The user of this hand plane levels the cutting edge by pushing a lever sideways behind the iron. You have the lever; 4,000 a year.

Datum is its pivot, a rivet with a 4.5 mm shoulder, peened until the lever drags. The lever lies in a channel 15 mm wide and 2.2 mm deep, directly under the iron. Its short arm, towards the cutting edge, carries a disc on a 4 mm peg, 11 mm from the pivot. It swings 11° each way.

The long arm runs up under the iron, whose end is 66 mm from the pivot. The wooden rear handle lies beneath: 3.2 mm below the channel floor's level at 29 mm from the pivot, 9.4 mm below it at 60 mm, and falling away beyond.

A fingertip 14 mm wide must find the end from either side and may push with 50 N. Hands are sweaty.

This is a flat part with one bend, so I laser cut it from 1.9 mm C45 strip, bend it and nickel plate it against sweat. In the 2.2 mm channel that leaves 0.3 mm under the iron.

The strip is 9.5 mm wide, so its foot stays inside the 15 mm channel at full swing. The pivot hole is 4.6 mm for the 4.5 mm shoulder. A 50 N push about 65 mm out gives 3.3 N·m there, some 130 MPa beside the hole.

The handle leaves no depth for a finger piece until near the end, so the thumb tab hangs from the last 11 mm. The lever ends 71 mm from its pivot, 5 mm past the iron, which lets the finger reach the tab. The tab is 8 mm deep from the top face, with its lower corners rounded at 3 mm.

Ahead of the tab, the strip tapers away on the bend's side. That frees the bend, which has a 3 mm inside radius, from the flat part.

CAD program (CadQuery, mm):

```python
"""Lateral lever."""

import cadquery as cq

LATERAL_ARM = 11
LATERAL_END = 71
LATERAL_W = 9.5
LATERAL_T = 1.9
THUMB_L, THUMB_H, THUMB_R, THUMB_CORNER, THUMB_GAP, TAPER_FROM = 11, 8, 3, 3, 1, 40
THUMB_FROM = LATERAL_END - THUMB_L
DISC_PEG = 4
LATERAL_HOLE = 4.6

LATERAL_FOOT = -LATERAL_ARM - LATERAL_W / 2
LATERAL_PLAN = [(LATERAL_FOOT, -LATERAL_W / 2, 4.5), (TAPER_FROM, -LATERAL_W / 2, 20), (THUMB_FROM - 3, 0, 5), (LATERAL_END, 0, 0),
                (LATERAL_END, LATERAL_W / 2, 2), (LATERAL_FOOT, LATERAL_W / 2, 4.5)]

bend = THUMB_R + LATERAL_T
side = -THUMB_GAP - bend

lever = cq.Workplane("XY").polyline([(x, y) for x, y, _ in LATERAL_PLAN]).close().extrude(LATERAL_T)
for x, y, radius in LATERAL_PLAN:
    if radius:
        lever = lever.edges(cq.selectors.NearestToPointSelector((x, y, LATERAL_T / 2))).fillet(radius)
lever = (
    lever.faces(">Z").workplane(origin=(0, 0, 0))
    .hole(LATERAL_HOLE)
    .pushPoints([(-LATERAL_ARM, 0)])
    .hole(DISC_PEG)
)

# thumb tab, bent down at the free end, where the rear handle's top falls away
thumb = (
    cq.Workplane("YZ", origin=(THUMB_FROM, 0, 0))
    .moveTo(side, LATERAL_T - THUMB_H)
    .lineTo(side, LATERAL_T - bend)
    .tangentArcPoint((-THUMB_GAP, LATERAL_T), relative=False)
    .lineTo(0, LATERAL_T)
    .lineTo(0, 0)
    .lineTo(-THUMB_GAP, 0)
    .tangentArcPoint((-THUMB_GAP - THUMB_R, -THUMB_R), relative=False)
    .lineTo(side + LATERAL_T, LATERAL_T - THUMB_H)
    .close()
    .extrude(THUMB_L)
    .edges("|Y and <Z")
    .fillet(THUMB_CORNER)
)

result = lever.union(thumb)
```
